The lever of a breaker handle gets longer by sliding. This part is one of two side members that carry the grip along the lever. Datum: the lock button's axis, x toward the grip, sizes in mm.
- Two guide pins, 8 across, at x -13.5 and 13.5.
- The lock button's 4 mm tip must enter at x 0 and be visible from outside. Its 5.8 stem must stop against the inner face.
- Plastic grip from x 73 to 128.5, hollow to 126. Its keys, 3 wide, reach in from both edges at x 99, to 8.3 from the centre line.
- Padlocks pass through the lever up to x -29.7 and must stay clear.
- Width at most 22.6, to fit the slots inside the grip.
- Load: 100 N across the lever, in its plane, at x 101.
- Hosed down, outdoors. 10,000 a year.

The load lies in the strip's own plane, so a flat bar on edge is stiff enough and needs no bends. It is 304 sheet, 2.5 mm thick and 22.5 mm wide, blanked in one stroke, tumbled and passivated.

The highest bending moment is at the outer guide pin: 100 N x 87 mm = 8.7 N m. With the 8.1 mm hole taken out, the section has 2,260 mm⁴, which gives 43 MPa.

It starts at x -28, just short of the padlocks, with 4 mm corners, and ends at x 114, well inside the grip. Notches 3.2 mm wide and 3 mm deep in both edges take the grip's keys, so a pull on the grip does not rest on its fastener.

The middle hole is 4.3 mm. It passes the button's tip but stops the stem.

The part in CadQuery (millimetres):

```python
"""Front strip. Here x runs from the lever's pivot, so the lock button's axis is at x = 111."""

import cadquery as cq

SHEET = 2.5
LEVER_W = 22.5
STRIP_X0, STRIP_X1, STRIP_R = 83, 225, 4
BUTTON_X, PIN_PITCH, SIGHT_D = 111, 27, 4.3
PIN_X = [BUTTON_X - PIN_PITCH / 2, BUTTON_X + PIN_PITCH / 2]
PIN_D = 8
PIN_PLAY = 0.1
POP_X = 210
KEY_W = 3
KEY_DEPTH = 3

KEY_X0, KEY_X1, KEY_Y = POP_X - KEY_W / 2 - 0.1, POP_X + KEY_W / 2 + 0.1, LEVER_W / 2 - KEY_DEPTH
FRONT_HOLES = [(PIN_X[0], PIN_D + PIN_PLAY), (BUTTON_X, SIGHT_D), (PIN_X[1], PIN_D + PIN_PLAY)]

# the notches key into the grip
notches = (
    cq.Workplane("XY")
    .pushPoints([(POP_X, LEVER_W / 2), (POP_X, -LEVER_W / 2)])
    .rect(KEY_X1 - KEY_X0, 2 * KEY_DEPTH)
    .extrude(SHEET)
)

bar = (
    cq.Workplane("XY", origin=(STRIP_X0, 0, 0))
    .box(STRIP_X1 - STRIP_X0, LEVER_W, SHEET, centered=(False, True, False))
    .edges("|Z and <X").fillet(STRIP_R)
    .edges("|Z and >X").fillet(2)
    .cut(notches)
)

# round the mouths of the notches, then their floors
bar = (
    bar.edges("|Z")
    .filter(lambda e: KEY_X0 - 0.1 < e.Center().x < KEY_X1 + 0.1 and abs(e.Center().y) > LEVER_W / 2 - 0.1)
    .fillet(1.2)
)
bar = (
    bar.edges("|Z")
    .filter(lambda e: KEY_X0 - 0.1 < e.Center().x < KEY_X1 + 0.1 and abs(e.Center().y) < KEY_Y + 0.1)
    .fillet(0.5)
)

for x, d in FRONT_HOLES:
    bar = bar.faces(">Z").workplane(origin=(x, 0, 0)).hole(d)

result = bar
```
